- Closes the top of a cabinet's corner post and serves as its lifting point.
- Post: square tube, 50 mm outside, 2 mm wall, 1 mm inside corner radius. The cap must finish level with its end, because a roof sheet lies on top.
- An M16 eye bolt comes down on the post's axis, into a hexagon weld nut below the cap, 24 mm across flats.
- The cabinet weighs up to 1,000 kg. It is lifted vertically under a spreader; assume that two of the four points carry it all.
- Indoors, some solvent vapour.
- 240 a year.

Two points sharing 1,000 kg means 4,900 N on one cap, pulling upward through the nut.

I use an 8 mm plate of stainless 304 set inside the tube. Suppose only two opposite edges carried it. The moment would be 4,900 × 46 / 4 = 56 N m on the 28.8 mm of plate beside the hole, or 184 MPa. That is still below yield, and the weld holds all four edges. At 4 mm the same sum gives over 700 MPa.

The plate is 45.8 mm square, 0.1 mm clear of the tube on each side, with 2 mm corners that pass the tube's radii. It drops in flush and is welded round its edge. A 17 mm hole clears the bolt. Since the nut sits underneath, the pull presses it against the plate and does not hang on the nut's weld.

Laser cutting makes the whole outline and hole in one go.

The part in FreeCAD (millimetres):

```python
"""Post cap. Closes a corner post; the nut under it takes an M16 eye bolt for lifting."""

import FreeCAD as App
import Part
from FreeCAD import Vector

TUBE = 50
TUBE_WALL = 2
FOOT_PLATE_T = 8

side = TUBE - 2 * TUBE_WALL - 0.2

plate = Part.makeBox(side, side, FOOT_PLATE_T, Vector(-side / 2, -side / 2, -FOOT_PLATE_T))
corners = [e for e in plate.Edges if e.BoundBox.ZLength > FOOT_PLATE_T / 2]
plate = plate.makeFillet(2, corners)

hole = Part.makeCylinder(17 / 2, FOOT_PLATE_T + 2, Vector(0, 0, -FOOT_PLATE_T - 1))

result = plate.cut(hole)
Part.show(result)
```
